The control face of a small centrifuge needs a label that carries the timer's scale and survives wiping with 70% ethanol; 3,000 a year. It is glued into a recess 145.6 x 33.6 mm and 0.3 mm deep, with 2.3 mm corners. From the recess's centre, a 7 mm potentiometer bush passes through 54 mm to the left and a 6 mm button bush 54 mm to the right, and a 5 mm lamp, its tip 0.2 mm behind the recess's floor, shines out 30.5 mm to the right, all at mid-height; a latch notch, 15 mm wide and centred, cuts into the upper edge down to 13.5 mm above the centre. The latch's tab, 14 mm wide, moves in it; pressed, it slopes down outward, lands on the notch's floor and reaches 0.15 mm below that floor at the label's face. The timer knob's skirt is 15 mm across and turns through 300 degrees.

Ethanol wears printed ink, so the scale is engraved. Eleven ticks span the knob's 300 degrees, from 10.5 to 13.5 mm radius: they start 3 mm outside the knob's skirt and end 3 mm short of the label's edge.

PET film 0.5 mm thick takes ticks 0.3 mm deep and still has 0.2 mm under them. It stands 0.2 mm proud of the recess. The outline of 145 x 33 mm leaves 0.3 mm all round for placing it by hand, and 2 mm corners do not lift as sharp ones would.

The holes are 7.3, 5.8 and 6.3 mm, a little wider than the bushes and the lamp. The latch's cut-out is 15.4 mm wide, so the film's edge stays clear of the moving tab at the sides. Its depth is set by the pressed tab, which comes down to 13.35 mm above the centre. If the cut-out ended at 13.3 mm, film placed 0.3 mm high would reach 13.6 mm, and the tab would strike its edge by 0.25 mm and could work it loose. So the cut-out ends at 12.9 mm: film placed 0.3 mm high then reaches 13.2 mm and stays 0.15 mm below the tab. Engraving and cutting from flat film need no die.

The model, in FreeCAD:

```python
"""Overlay."""

from math import cos, radians, sin

import FreeCAD as App
import Part
from FreeCAD import Vector

NOTCH_W = 15
NOTCH_Z = 54
OVERLAY_W = 145
OVERLAY_H = 33
OVERLAY_Z = 40.5
OVERLAY_T = 0.5
KNOB_Y = -54
LAMP_Y = 30.5
START_Y = 54
PANEL_HOLES = [(KNOB_Y, 7.3), (LAMP_Y, 5.8), (START_Y, 6.3)]
POT_TURN = 300
TICKS, TICK_FROM, TICK_TO = 11, 10.5, 13.5  # timer scale


def ticks():
    """The ends of each tick of the timer's scale."""
    angles = [radians(POT_TURN * (k / (TICKS - 1) - 0.5)) for k in range(TICKS)]
    return [[(KNOB_Y + r * sin(a), r * cos(a)) for r in (TICK_FROM, TICK_TO)] for a in angles]


def rounded_plate(width, height, radius, corner):
    """A plate of the overlay's thickness with rounded corners."""
    plate = Part.makeBox(width, height, OVERLAY_T, corner)
    upright = [e for e in plate.Edges if e.BoundBox.ZLength > OVERLAY_T / 2]
    return plate.makeFillet(radius, upright)


def slot(start, end, width):
    """A face with round ends centred on start and end."""
    along = (end - start).normalize() * (width / 2)
    side = Vector(-along.y, along.x, 0)
    return Part.Face(Part.Wire([
        Part.LineSegment(start + side, end + side).toShape(),
        Part.Arc(end + side, end + along, end - side).toShape(),
        Part.LineSegment(end - side, start - side).toShape(),
        Part.Arc(start - side, start - along, start + side).toShape(),
    ]))


overlay = rounded_plate(OVERLAY_W, OVERLAY_H, 2, Vector(-OVERLAY_W / 2, -OVERLAY_H / 2, 0))

notch_w = NOTCH_W + 0.4
cuts = [rounded_plate(notch_w, 10, 0.5, Vector(-notch_w / 2, NOTCH_Z - OVERLAY_Z - 0.6, 0))]  # clears the pressed tab
for y, d in PANEL_HOLES:
    cuts.append(Part.makeCylinder(d / 2, OVERLAY_T, Vector(y, 0, 0)))
for ends in ticks():
    start, end = [Vector(x, y, OVERLAY_T) for x, y in ends]
    cuts.append(slot(start, end, 0.3).extrude(Vector(0, 0, -0.3)))

result = overlay.cut(cuts)
Part.show(result)
```
